Coolant must stay out of a motor's terminal box. The joint to seal lies between the box's milled rim and a cast lid, both 65 x 78 mm outside with 4 mm corners. The wall under it is 3 mm thick. In each corner a column widens the rim round an M4 screw; the screws stand at 55 x 68 mm about the middle.

The lid's flat underside reaches inward to a hollow of 58 x 71 mm, which goes round the columns. Leads and nuts fill the box, so nothing may hang into that hollow.

Four M4 screws do all the clamping, and the gap when closed should be 0.8 mm. Expect oil, coolant and about 90 °C. The lid comes off whenever the motor is wired. 6,000 a year.

Oil and coolant at 90 °C point to nitrile rubber. A flat piece cut from 1 mm sheet on a steel-rule die is enough, since both faces are flat and the tool is simple.

Closed to 0.8 mm, the sheet is squeezed by 20 %. Four small screws can only do that to a narrow strip, so the gasket is a frame about 3.8 mm wide along the sides, and it follows the lid's hollow on the inside. It widens only at the corners, where the screws are.

The screws pass through 4.2 mm holes in those corners. They also keep the squeezed frame from creeping outward, so it needs no glue.

Outside it is 65.6 x 78.6 mm. The extra 0.3 mm a side makes sure that the rubber reaches the edge of the joint all round.

The model, in build123d:

```python
"""Lid gasket."""

from build123d import *

GASKET_T = 1
BOX_L = 65
BOX_W = 78
BOX_R = 4
BOX_WALL = 3
LID_SCREWS = (55, 68)


def lid_inside():
    with BuildSketch() as inside:
        Rectangle(BOX_L - 2 * BOX_WALL - 1, BOX_W - 2 * BOX_WALL - 1)
        with GridLocations(LID_SCREWS[0] + 6, LID_SCREWS[1] + 6, 2, 2):
            RectangleRounded(20, 20, 6, mode=Mode.SUBTRACT)
    return inside.sketch


with BuildPart() as gasket:
    with BuildSketch():
        RectangleRounded(BOX_L + 0.6, BOX_W + 0.6, BOX_R)
        add(lid_inside(), mode=Mode.SUBTRACT)
        with GridLocations(*LID_SCREWS, 2, 2):
            Circle(2.1, mode=Mode.SUBTRACT)
    extrude(amount=GASKET_T)

result = gasket.part
```
